- Closes the lower bearing of the screw that raises a mower's cutter, and holds that bearing up.
- Datum: the chassis's underside, on the screw's axis.
- Bearing: 19 mm outside, flush with the underside. Only its outer ring may be touched.
- Screw: its end stands 2.2 mm below the datum, with a clip 11 mm across; both turn.
- Seal: an O-ring 19 × 1.5 in a chassis recess, 22.8 mm across and 1.15 mm deep.
- Chassis: plastic, cored for two 2.9 mm thread-forming screws, 14 mm to either side.
- A round rubber seal's edge lies 20 mm from the axis on one side; so does that of the hard plastic ring that clamps it from below.
- Downward force: 100 N, at most 250.
- Stones and wet clippings from the blade; 2,000 a year.

The blade throws stones at this part, and the cutter's weight rests on it through the bearing. A moulded cap would need one more tool for a single small piece, while an aluminium disc comes straight off a lathe. Anodising protects it from wet grass.

The disc is 38 mm across and 5 mm thick. At 40 mm it would just reach the neighbouring seal's edge and leave no gap to the seal's hard clamping ring either, so with ordinary tolerances the two could collide. At 38 mm the disc leaves 1 mm. Its flat upper face does two jobs: it supports the bearing's outer ring and squeezes the O-ring from 1.5 to 1.15 mm.

A recess 15 mm across and 3 mm deep clears the turning clip by 2 mm all round and the screw's end by 0.8 mm. It stays inside the O-ring, so the seal has an unbroken face. The two 3.2 mm holes lie outside the seal, so no water passes along the screws; each carries 125 N at the peak. The lower edge is chamfered, and an 8 mm button stands 2 mm below it.

CAD program (build123d, mm):

```python
"""Lift cap."""

import math
from build123d import *

SMALL_CLEAR = 3.2
LIFT_CAP_D = 38  # leaves 1 to the neighbouring seal's clamping ring
LIFT_CAP = 5
CAP_SCREW_R = 14


def bends_of(plan, inset=0.0):
    """Each corner (x, y, radius) of a plan that is drawn in by inset: its place, its radius, the ways in and out, and the angle between them."""
    points = [Vector(*corner[:2]) for corner in plan]
    way = math.copysign(1, sum(a.cross(b).Z for a, b in zip(points, points[1:] + points[:1])))
    for before, here, after, corner in zip(points[-1:] + points, points, points[1:] + points[:1], plan):
        u, v = (here - before).normalized(), (after - here).normalized()
        angle = math.atan2(u.cross(v).Z, u.dot(v))
        r = max(corner[2] - math.copysign(1, angle) * way * inset, 0.4) if corner[2:] and corner[2] else 0
        yield here + Vector(-u.Y - v.Y, u.X + v.X) * (way * inset / (1 + u.dot(v))), r, u, v, angle


def outline(plan, inset=0.0):
    """The face inside a plan."""
    turns = []
    for here, r, u, v, angle in bends_of(plan, inset):
        reach = r * math.tan(abs(angle) / 2)
        turns.append((here - u * reach, here + (v - u).normalized() * (r / math.cos(angle / 2) - r) if r else None, here + v * reach))
    edges = []
    for (start, middle, end), following in zip(turns, turns[1:] + turns[:1]):
        edges += [Edge.make_three_point_arc(start, middle, end)] if middle is not None else []
        edges.append(Edge.make_line(end, following[0]))
    return Face(Wire(edges))


def peg(d, z0, z1, draft=0.0, on=Plane.XY):
    """A round of diameter d at z0 that narrows by its draft toward z1."""
    base, length = Plane(on.offset(z0).origin, on.x_dir, on.z_dir * (z1 - z0)), abs(z1 - z0)
    return Solid.make_cone(d / 2, d / 2 - length * math.tan(math.radians(draft)), length, base) if draft else Solid.make_cylinder(d / 2, length, base)


def bore(d, floor, mouth, draft=0.0, on=Plane.XY):
    add(peg(d, floor, mouth, -draft, on), mode=Mode.SUBTRACT)


def turned(profile, mode=Mode.ADD):
    """Revolves an (r, z) profile about z."""
    revolve(Plane.XZ * outline(profile), Axis.Z, mode=mode)


LIFT_CAP_BUTTON = [(3.5, -LIFT_CAP - 2), (4, -LIFT_CAP - 1.5), (4, -LIFT_CAP)]
LIFT_CAP_PROFILE = [(LIFT_CAP_D / 2 - 1, -LIFT_CAP), (LIFT_CAP_D / 2, 1 - LIFT_CAP), (LIFT_CAP_D / 2, -0.3), (LIFT_CAP_D / 2 - 0.3, 0)]
LIFT_CAP_RECESS = (15, 3)

with BuildPart() as cap:
    turned([(0, LIFT_CAP_BUTTON[0][1]), *LIFT_CAP_BUTTON, *LIFT_CAP_PROFILE, (0, 0)])
    bore(LIFT_CAP_RECESS[0], -LIFT_CAP_RECESS[1], 0)  # clears the lead screw's end and clip
    with GridLocations(2 * CAP_SCREW_R, 0, 2, 1):
        bore(SMALL_CLEAR, -LIFT_CAP, 0)

result = cap.part
```
